- Carries line or neutral in an IEC 60320 C14 inlet: 8 A in service, 10 A rated, up to 240 V.
- The inlet's plastic is moulded round it. Datum: the floor of the recess, on the blade's axis. The plastic behind it is 3 mm thick.
- The mating connector wants a contact 4 x 2 mm that reaches 12 mm out from the floor, with an eased tip.
- Behind the plastic, a stranded lead of up to 1.5 mm² is joined by hand soldering. There is about 10 mm of depth for that.
- Repeated plugging must neither push it back nor draw it out.
- Two in each product, so 400,000 a year.

With 4 x 2 mm given, 8 A is only 1 A/mm², so brass is conductive enough, and it stamps and solders well. I use C260, nickel-plated against wear.

Behind the recess floor the blade widens to 5.6 mm. The shoulders stop it from being pulled out, and a notch 0.5 mm deep in each edge, inside the 3 mm of plastic, keys it both ways.

The tail runs 7 mm past the plastic and has a 2 mm hole. The strands hook through it, so the lead holds before the solder does. Beside the hole 7.2 mm² remain, still 1.1 A/mm².

The tip narrows in width and is ground from 2 mm down to 0.8 mm thick over its last 1.5 mm, which leads it into the connector's springs.

The part in FreeCAD (millimetres):

```python
"""Line blade. The origin lies where it leaves the floor of the recess; two notches key it in the moulding."""

import FreeCAD as App
import Part
from FreeCAD import Vector

INLET_FLOOR = 3
BLADE_W = 4
BLADE_T = 2
LINE_REACH = 12
TIP_L, TIP_T = 1.5, 0.8  # the bevelled tip
TAIL_W, TAIL_L = 5.6, 7  # solder tails

reach = LINE_REACH

a, b, end = BLADE_W / 2, TAIL_W / 2, INLET_FLOOR + TAIL_L
right = [(a - 0.6, -reach), (a, 2 - reach), (a, 0.2), (b, 1), (b, end)]
left = [(-x, y) for x, y in reversed(right)]
notch_x, notch_y = b + 0.5, INLET_FLOOR - 1


def prism(points, direction):
    return Part.Face(Part.makePolygon(points + points[:1])).extrude(direction)


def upright_edges(shape, y):
    return [
        e
        for e in shape.Edges
        if e.BoundBox.ZLength > BLADE_T / 2 and abs(e.CenterOfMass.y - y) < 1e-6
    ]


blade = prism([Vector(x, y, -BLADE_T / 2) for x, y in right + left], Vector(0, 0, BLADE_T))
blade = blade.makeFillet(1, upright_edges(blade, -reach))
blade = blade.makeFillet(2, upright_edges(blade, end))

holes = [
    Part.makeCylinder(1, BLADE_T, Vector(x, y, -BLADE_T / 2))
    for x, y in [(notch_x, notch_y), (-notch_x, notch_y), (0, end - b)]
]
bevel = prism(
    [
        Vector(-b, -reach, TIP_T / 2),
        Vector(-b, TIP_L - reach, BLADE_T / 2),
        Vector(-b, -reach, BLADE_T / 2),
    ],
    Vector(2 * b, 0, 0),
)

result = blade.cut(holes).cut(bevel).cut(bevel.mirror(Vector(0, 0, 0), Vector(0, 0, 1)))
Part.show(result)
```
